Design the housing that guides and turns a sprung polishing plunger on a robot's tool flange. Distances are forward from the flange face.

1. Flange: ISO 9409-1-31.5-4-M5, with a 40 mm pilot diameter, four M5 threads on a 31.5 mm circle at 45°, and a 5 mm pin standing 4 mm proud at 0°.
2. A stationary 66 mm ring surrounds the flange, with its face at −4 mm.
3. Plunger: 19.9 mm diameter, 3 mm stroke. A 3 mm cross pin reaches 12.7 mm from the axis at 270°; it must be driven round, and stopped at full extension with its centre at 4.5 mm.
4. A rubber boot seals plunger to housing. Its rear bead is 1.5 mm wide and suits a 44 mm groove floor. With the plunger home, its front bead starts at 8.5 mm.
5. Side load up to 28 N; slurry outside, grease inside.
6. No loose piece may fall on the glass below. 20 a year.

One turned piece of stainless 303 keeps the guide bore true to the flange. It is then drilled, reamed and keyed on a mill, and polished.

A 40.02 mm recess reaches 3 mm over the flange and centres the head. The 64 mm skirt round it ends 1 mm from the stationary ring, which shields the joint from direct splash.

The front is 8 mm ahead of the flange face, just behind the boot's front bead. It ends in a 46 mm spigot with a groove 1 mm deep for the rear bead. The 20 mm bore guides the plunger with 0.1 mm of play.

A keyway 3.1 mm wide drives the cross pin. It is 6 mm deep, the 3 mm stroke plus the 3 mm pin, so its floor stops the plunger. The M5 heads sink 5 mm and lie flush under the boot, with 3 mm of metal beneath them. The locating pin's hole is blind, so that the pin cannot drop out.

The model, in CadQuery:

```python
"""Head. Z runs forward along the tool's axis, and the flange face, the brief's datum, lies at z = 85."""

import cadquery as cq

FLANGE_LENGTH = 85
NOSE_END = 81
HEAD_D = 64
HEAD_END = 93
FLOAT = 3
PLUNGER_PIN = (3, 8, 12.7)
SPIGOT, BOOT_GROOVE = (46, 3), (1, 1.5)  # diameter and length; depth and width
TOOL_PILOT, TOOL_BORE, TOOL_PCD, TOOL_PIN = 40, 20, 31.5, 5  # ISO 9409-1-31.5-4-M5

HEAD_SHOULDER, HEAD_SEAT = HEAD_END - SPIGOT[1], HEAD_END - 5
HEAD = [
    (TOOL_BORE / 2, FLANGE_LENGTH + 0.3),
    (TOOL_BORE / 2 + 0.3, FLANGE_LENGTH),
    (TOOL_PILOT / 2 + 0.01, FLANGE_LENGTH),
    (TOOL_PILOT / 2 + 0.01, NOSE_END + 1.5),
    (TOOL_PILOT / 2 + 0.5, NOSE_END + 1),
    (HEAD_D / 2 - 0.5, NOSE_END + 1),
    (HEAD_D / 2, NOSE_END + 1.5),
    (HEAD_D / 2, HEAD_SHOULDER - 2),
    (HEAD_D / 2 - 2, HEAD_SHOULDER),
    # groove for the boot
    (SPIGOT[0] / 2 - BOOT_GROOVE[0], HEAD_SHOULDER),
    (SPIGOT[0] / 2 - BOOT_GROOVE[0], HEAD_SHOULDER + BOOT_GROOVE[1]),
    (SPIGOT[0] / 2, HEAD_SHOULDER + BOOT_GROOVE[1]),
    (SPIGOT[0] / 2, HEAD_END - 0.5),
    (SPIGOT[0] / 2 - 0.5, HEAD_END),
    (TOOL_BORE / 2 + 0.3, HEAD_END),
    (TOOL_BORE / 2, HEAD_END - 0.3),
]
KEYWAY_END = FLANGE_LENGTH + FLOAT + PLUNGER_PIN[0]
KEYWAY_D = PLUNGER_PIN[0] + 0.1
KEYWAY = (TOOL_BORE / 2 - 1, PLUNGER_PIN[2] + 0.3)  # centres of the keyway's ends, towards -y

front = cq.Workplane("XY", origin=(0, 0, HEAD_END))
flange = cq.Workplane("XY", origin=(0, 0, FLANGE_LENGTH))

head = cq.Workplane("XZ").polyline(HEAD).close().revolve(360, (0, 0), (0, 1))

# screw seats and screw holes
head = (
    head.copyWorkplane(front)
    .polarArray(TOOL_PCD / 2, 45, 360, 4)
    .cboreHole(5.5, 9, HEAD_END - HEAD_SEAT)
)

# pin hole: blind, so that the pin cannot drop on the work
head = (
    head.copyWorkplane(flange)
    .pushPoints([(TOOL_PCD / 2, 0)])
    .circle((TOOL_PIN + 0.05) / 2)
    .cutBlind(4.5)
)

# keyway
head = (
    head.copyWorkplane(flange)
    .pushPoints([(0, -sum(KEYWAY) / 2)])
    .slot2D(KEYWAY[1] - KEYWAY[0] + KEYWAY_D, KEYWAY_D, 90)
    .cutBlind(KEYWAY_END - FLANGE_LENGTH)
)

result = head
```
